- Lets a white 1 W warning light shine out of a drone's skin, including sideways, and keeps rain out (IP45).
- Two on each aircraft, one on top and one below: 30,000 a year.
- Datum: the inner face of the skin, on the hole's axis. The skin is 1.8 mm thick, with a round hole of 14.7 mm.
- The part goes in from inside.
- On top, the LED's disc, 16 mm across, is carried by the part itself. The LED's lens is 5 mm across and stands 4 mm above the disc.
- Loads are small: rain, handling and the LED's 1 g.

Light has to leave sideways as well as straight out, so a flush window won't do. I mould a clear polycarbonate dome that rises 9.5 mm from the skin's inner face, which leaves 7.7 mm outside.

The body is 14.5 mm across, so the 14.7 mm hole leaves a 0.1 mm glue line all round. A flange 16.9 mm across and 1 mm thick stops it from inside. It overlaps the hole by 1.1 mm, so the dome can't be pulled out through the skin.

The wall is 1.4 mm throughout, and the crown is rounded inside and out. The opening at the flange is 11.7 mm. It clears the LED's 5 mm lens and leaves a ring about 2 mm wide on which the 16 mm disc can be glued.

The part in CadQuery (millimetres):

```python
"""Beacon dome."""

import math
import cadquery as cq

BEACON_D = 14.5
LENS_FLANGE = 1

r = BEACON_D / 2

# lean of the dome's walls, and how far each rounded corner reaches along its sides
outer_lean = math.atan2(0.2, 9.5)
outer_reach = 6.5 * math.tan((math.pi / 2 - outer_lean) / 2)
inner_lean = math.atan2(0.2, 8.1 + LENS_FLANGE)
inner_reach = 5.1 * math.tan((math.pi / 2 - inner_lean) / 2)

dome = (
    cq.Workplane("XZ")
    .moveTo(r - 1.4, -LENS_FLANGE)
    .lineTo(r + 1.2, -LENS_FLANGE)
    .lineTo(r + 1.2, 0)
    .lineTo(r, 0)
    .lineTo(r - 0.2 + outer_reach * math.sin(outer_lean), 9.5 - outer_reach * math.cos(outer_lean))
    .tangentArcPoint((r - 0.2 - outer_reach, 9.5), relative=False)
    .lineTo(0, 9.5)
    .lineTo(0, 8.1)
    .lineTo(r - 1.6 - inner_reach, 8.1)
    .tangentArcPoint(
        (r - 1.6 + inner_reach * math.sin(inner_lean), 8.1 - inner_reach * math.cos(inner_lean)),
        relative=False,
    )
    .close()
    .revolve(360, (0, 0, 0), (0, 1, 0))
)

result = dome
```
